This is the moving blade of poultry shears. From the pivot, with y toward the tips, its face at z = 0 slides on a blade whose edge runs through (-5.7, 17), (-4.6, 55) and (0.6, 91). It turns on a 6.9 mm screw shoulder, from 1 degree past locked to 28 degrees open. A 4 mm pin in the other blade, 14.5 mm out at -27 degrees and standing 2 mm proud, must end both travels and takes 1,380 N. Half of a ring spring, 1.5 mm wire, 18.1 mm outside and 4.54 mm high, lies in this blade with a 9 mm tangential leg, which when locked leaves the ring at 168 degrees and runs toward the tips. Locked, a latch nose of 1.8 mm radius, centred on (-8.0, -11.9) and turning about (0.5, -21.2), props the blade against the spring's 560 N mm. Wet bones up to 10 mm must not slip forward. The palm gives 200 N at y = -100 through a plastic lever at x = 31 to 48. Dishwasher use; 200,000 a year.

Holding the bone decides the edge. A notch, deepest about 25 mm out, gives 100/25 = 4 times the palm's force, and its front wall leans back 22 degrees to trap the bone. The notch has a blunt 60 degree bevel for bone; the edge beyond has 30 degrees for skin.

I blank the blade from 420 stainless, mill it soft, harden it, press a set into its tip and grind the bevels last. The set bows the free tip 0.2 mm toward the other blade, from 45 mm out; without it the edges would part toward the tips as they cut. The program draws the blade flat, as it lies when sprung against the other one. At 3.2 mm thick it keeps 0.85 mm under the 2.35 mm spring groove. A blind arc of the same depth, 4.2 mm wide, takes the pin with 0.35 mm to spare above its end.

The heel's face lies square to a push that passes about 0.8 mm from the latch's axis, on the side that keeps the nose in. Where the tang leaves the shank it is 12.6 mm wide: 200 x 69/(3.2 x 12.6²/6) is about 160 MPa. Three notches key it in the lever. Back and heel are rolled on the outer face, where a hand may touch them.

The part in CadQuery (millimetres):

```python
"""Front blade."""

import math
import cadquery as cq

BLADE_T = 3.2
BORE = 7  # in the front blade; the rear one is tapped for the screw
EDGE_STOCK = 0.5  # the blanks reach so far past the cutting edges, and the bevels take it off
SET, SET_FROM = 0.2, 45  # the free tip is bowed so far toward the other blade, from just past the notch; the blade is drawn sprung flat
ROLL_R, ROLL_IN = 2.2, 2  # the front blade's rolled back, heel and shank: radius, and its centre's depth under both faces
FRONT_BEVEL, NOTCH_BEVEL = 30, 60  # degrees from the inner face
NOTCH = [(4.9, 15.2, 1.6), (-4.2, 16.5, 8.5), (-4.6, 31, 30), (0.6, 43.8, 1.6)]
FRONT_EDGE = [NOTCH[-1], (-2, 67, 190), (0.7, 92, 0.8)]
FRONT_BACK = [(-1.7, 92, 1.6), (-6.6, 79, 120), (-13.3, 42, 300), (-13.9, -6.8, 3)]
HEEL = [(-10.6, -11.95, 0.6), (-8.25, -9.5, 1.6), (-3, -11.5, 10), (3.2, -11.8, 4), (10.6, -22.5, 50)]
FRONT_TANG = [(14.8, -34.5, 10), (34, -77, 120), (36.4, -115, 60), (34.8, -140, 2), (40.6, -140, 2), (44.6, -98, 200), (37.6, -52, 20)]
FRONT_SHANK = [(25.6, -28, 20), (20.2, -8.7, 100)]
FRONT_OUTLINE = NOTCH + FRONT_EDGE[1:] + FRONT_BACK + HEEL + FRONT_TANG + FRONT_SHANK
KEY_D = 4.2
FRONT_KEYS = [(34.6, -94), (43.6, -101), (35.2, -124)]
WIRE = 1.5
LEG = 9
LEGS_AT = 168  # where both legs leave the coil, in degrees round the pivot
HUB_R, GROOVE_W, GROOVE_DEPTH, GROOVE_FILLET = 7.1, 3.2, 2.35, 0.25
SLOT_R = HUB_R + WIRE - GROOVE_W / 2  # the leg bears on the slot's outer wall
SLOT_FROM, SLOT_TO = 5.3, LEG + 0.3
SQUEEZED, OPEN = -1, 28  # travel, in degrees from the latched pose; both edges stay covered when squeezed
PIN_D = 4
PIN_R, PIN_ANGLE, ARC_W = 14.5, -27, 4.2
ARC_PLAY = math.degrees((ARC_W - PIN_D) / 2 / PIN_R)
ARC_FROM, ARC_TO = PIN_ANGLE - OPEN + ARC_PLAY, PIN_ANGLE - SQUEEZED - ARC_PLAY


def rounded(corners, close=True):
    """The line through corners (x, y, radius)."""
    around = corners[-1:] + corners + corners[:1] if close else corners
    arcs = []
    for before, corner, after in zip(around, around[1:], around[2:]):
        p, r = cq.Vector(*corner[:2]), corner[2]
        back = (cq.Vector(*before[:2]) - p).normalized()
        on = (cq.Vector(*after[:2]) - p).normalized()
        half = back.getAngle(on) / 2
        reach = r / math.tan(half)
        middle = p + (back + on).normalized() * (r / math.sin(half) - r)
        arcs.append((p + back * reach, middle, p + on * reach))

    first = arcs[-1][2].toTuple() if close else corners[0]
    line = cq.Workplane("XY").moveTo(*first[:2])
    for start, middle, end in arcs:
        line = line.lineTo(start.x, start.y).threePointArc(middle, end)
    return line.close() if close else line.lineTo(*corners[-1][:2]).wire()


def drawn_on(edge, before, after):
    """An edge carried straight on past its ends, where its bevel runs out."""
    def past(end, inner, by):
        p = cq.Vector(*end[:2])
        p += (p - cq.Vector(*inner[:2])).normalized() * by
        return p.x, p.y, 0
    return [past(edge[0], edge[1], before), *edge[1:-1], past(edge[-1], edge[-2], after)]


def with_stock(outline, edge):
    """A blank's outline: the sides along the cutting edge lie further out."""
    blank = []
    for before, corner, after in zip(outline[-1:] + outline, outline, outline[1:] + outline):
        a, place, b = (cq.Vector(*c[:2]) for c in (before, corner, after))
        come, go = (place - a).normalized(), (b - place).normalized()
        if corner in edge:
            by = EDGE_STOCK / come.cross(go).z
            place = place + come * (by * (after in edge)) - go * (by * (before in edge))
        blank.append((place.x, place.y, corner[2]))
    return blank


FRONT_BEVELS = [(drawn_on(FRONT_EDGE, 18, 4), FRONT_BEVEL), (drawn_on(NOTCH, 3, 3), NOTCH_BEVEL)]
FRONT_ROLLS = [drawn_on(FRONT_BACK + HEEL[:1], 0, 2), drawn_on(HEEL + FRONT_TANG[:1], 2, 14)]
FRONT_BLANK = with_stock(FRONT_OUTLINE, NOTCH + FRONT_EDGE)


def across(edge):
    """The plane square to the start of an edge: x into the metal, y up."""
    start = cq.Vector(*edge[0][:2])
    way = cq.Vector(*edge[1][:2]) - start
    return cq.Plane(origin=start, xDir=cq.Vector(0, 0, 1).cross(way), normal=way)


def spring_seat():
    """A cutter for the ring groove and for the slot that leaves it on a tangent."""
    slot = (
        cq.Workplane("XY")
        .center(SLOT_R, -(SLOT_FROM + SLOT_TO) / 2)
        .slot2D(SLOT_TO - SLOT_FROM + GROOVE_W, GROOVE_W, 90)
        .extrude(GROOVE_DEPTH, both=True)
    )
    return (
        cq.Workplane("XY")
        .circle(HUB_R + GROOVE_W)
        .circle(HUB_R)
        .extrude(GROOVE_DEPTH, both=True)
        .union(slot)
        .faces("|Z")
        .edges()
        .fillet(GROOVE_FILLET)
        .rotate((0, 0, 0), (0, 0, 1), LEGS_AT)
    )


def blade(blank, bore, keys, bevels):
    """A blade with its inner face on z = 0."""
    part = (
        rounded(blank)
        .extrude(BLADE_T)
        .cut(cq.Workplane("XY").circle(bore / 2).extrude(BLADE_T))
        .cut(cq.Workplane("XY").pushPoints(keys).circle(KEY_D / 2).extrude(BLADE_T))
        .cut(spring_seat())
    )
    for edge, angle in bevels:
        slope, high = math.tan(math.radians(angle)), BLADE_T + 0.1
        part = part.cut(
            cq.Workplane(across(edge))
            .polyline([(-1, -slope), (high / slope, high), (-1, high)])
            .close()
            .sweep(rounded(edge, close=False), transition="transformed", combine=False)
        )
    return part


def polar(radius, angle):
    return radius * math.cos(math.radians(angle)), radius * math.sin(math.radians(angle))


def make_front_blade():
    part = blade(FRONT_BLANK, BORE, FRONT_KEYS, FRONT_BEVELS)

    roll_z = BLADE_T - ROLL_IN
    diagonal = ROLL_R / math.sqrt(2)
    for edge in FRONT_ROLLS:
        part = part.cut(
            cq.Workplane(across(edge))
            .moveTo(ROLL_IN, roll_z + ROLL_R)
            .vLine(0.2)
            .hLine(-ROLL_R - 0.2)
            .vLine(-ROLL_R - 0.2)
            .hLine(0.2)
            .threePointArc((ROLL_IN - diagonal, roll_z + diagonal), (ROLL_IN, roll_z + ROLL_R))
            .close()
            .sweep(rounded(edge, close=False), transition="transformed", combine=False)
        )

    inner, outer = PIN_R - ARC_W / 2, PIN_R + ARC_W / 2
    arc_slot = (
        cq.Workplane("XY")
        .moveTo(*polar(inner, ARC_FROM))
        .threePointArc(polar(inner, (ARC_FROM + ARC_TO) / 2), polar(inner, ARC_TO))
        .tangentArcPoint(polar(outer, ARC_TO), relative=False)
        .threePointArc(polar(outer, (ARC_FROM + ARC_TO) / 2), polar(outer, ARC_FROM))
        .tangentArcPoint(polar(inner, ARC_FROM), relative=False)
        .close()
        .extrude(GROOVE_DEPTH)
    )
    return part.cut(arc_slot)


result = make_front_blade()
```
